Two keys on a port door unlock a wafer pod's door by turning gears inside it. Distances count from the port door's face, positive toward the pod.

- **Pod door:** an upright slot of 5.3 × 14 mm in a 4 mm skin. Behind it, a gear's socket 5.1 mm wide and 14 mm long ends at 9.5 mm.
- **Task:** turn the gear 90 ± 1° with 1.7 N·m. Once turned, hold the 15 N door even without vacuum.
- **Port door:** a 9 mm hole from 0 to −5.5 mm.
- **Bearings:** two of 6 mm bore, at −6 to −11 and −19 to −24 mm; inner rings 8.2 mm outside.
- **Lever:** 6 mm bore, from −24 to −36 mm, with a 2.5 mm cross pin at −32 mm, square to the lever. With the key upright the lever stands 45° from it.
- **Worst load:** one key jams at the end of the stroke and takes the drive's whole 170 N on an effective 50 mm, or 8.5 N·m.
- **Quantity:** 800 a year.

The pod's slot limits the stem to 5 mm, so strength has to come from the steel. A jam puts 16 × 8,500/(π × 5³) = 346 MPa of shear into the stem, and about as much into the shaft at its cross hole. Annealed 304 yields in shear near 120 MPa. Aged 17-4PH reaches at least 400 MPa and still resists rust.

The key is turned from bar already aged, so no heat treatment distorts it afterwards. Two flats then make the round 13 mm head into a bar 5 mm wide and 4 mm thick. In the gear's socket it has about half a degree of play. Turned, it overlaps the skin by 3.8 mm at each end. Chamfers of 1 mm lead it into the slot, where it has only 0.15 mm a side.

An 8 mm collar rests on the front bearing's inner ring and ends 0.5 mm below the door's face. The cross hole lies at 45° to the head, as the lever needs.

CAD program (build123d, mm):

```python
"""Latch key."""

from functools import cache
from build123d import *

SIDES = (-1, 1)
X, Y, Z = Vector(1, 0, 0), Vector(0, 1, 0), Vector(0, 0, 1)
LEAD_IN = 0.5  # chamfer at the shaft's rear end
KEY_STEM = 5
KEY_NECK = (-0.5, 4.5)
KEY_HEAD = (13, 4)
KEY_LEAD_IN = 1
KEY_TURN = 90
B686 = (6, 8.2, 13, 5)
DOOR_T = 16
KEY_COLLAR = 8
KEY_SEAT = (18, 10)
KEY_BLOCK_T = 8
LEVER_BOSS = 4
LEVER_T = 8
CROSS_PIN = 2.5
CUT = Mode.SUBTRACT


def at(point, way=Z, x=None):
    """A place whose z points along way."""
    return Plane(origin=point, x_dir=x or (Y if abs(Vector(way).X) > 0.99 else X - Vector(way) * Vector(way).X), z_dir=way).location


def outline(corners):
    """A sketch through corners (u, v) or (u, v, radius)."""
    with BuildSketch() as sketch:
        Polygon(*[c[:2] for c in corners], align=None)
        for c in corners:
            if len(c) > 2 and c[2]:
                fillet(sketch.vertices().sort_by_distance(c[:2])[0], c[2])
    return sketch.sketch


def across(axis, level):
    """The plane across an axis; it takes (y, z), (x, z) or (x, y)."""
    return Plane.YZ.offset(level) if axis == X else Plane.XZ.offset(-level) if axis == Y else Plane.XY.offset(level)


def prism(axis, corners, start, end, mode=Mode.ADD):
    extrude(across(axis, start) * outline(corners), amount=end - start, dir=axis, mode=mode)


def turned(profile, mode=Mode.ADD):
    """Revolves corners (r, z) about z."""
    revolve(Plane.XZ * outline(profile), Axis.Z, mode=mode)


def rod(points, way, d, length, mode=Mode.ADD):
    with Locations(*[at(p, way) for p in points]):
        Cylinder(d / 2, length, align=(Align.CENTER, Align.CENTER, Align.MIN), mode=mode)


def drill(points, way, d, depth):
    rod(points, way, d, depth, CUT)


CROSS_WAY = Y.rotate(Axis.Z, -KEY_TURN / 2)


@cache
def make_latch_key():
    """T key of SEMI E62; z points at the pod, from the door's face."""
    collar, pin, (across_head, thick) = DOOR_T - KEY_SEAT[1], DOOR_T + KEY_BLOCK_T + LEVER_BOSS + LEVER_T / 2, KEY_HEAD
    r, end, (root, neck) = B686[0] / 2 - 0.005, -pin - B686[0], KEY_NECK
    tip = neck + thick
    with BuildPart() as key:
        turned([(0, end), (r - LEAD_IN, end), (r, end + LEAD_IN), (r, -collar), (KEY_COLLAR / 2, -collar), (KEY_COLLAR / 2, root), (KEY_STEM / 2, root), (KEY_STEM / 2, neck),
                (across_head / 2, neck), (across_head / 2, tip - KEY_LEAD_IN), (across_head / 2 - KEY_LEAD_IN, tip), (0, tip)])
        flat = [(KEY_STEM / 2, neck), (across_head, neck), (across_head, tip), (KEY_STEM / 2 - KEY_LEAD_IN, tip), (KEY_STEM / 2, tip - KEY_LEAD_IN)]
        for s in SIDES:
            prism(Y, [(s * x, z) for x, z in flat], -across_head, across_head, CUT)
        drill([CROSS_WAY * -KEY_COLLAR / 2 - Z * pin], CROSS_WAY, CROSS_PIN, KEY_COLLAR)
    return key.part


result = make_latch_key()
```
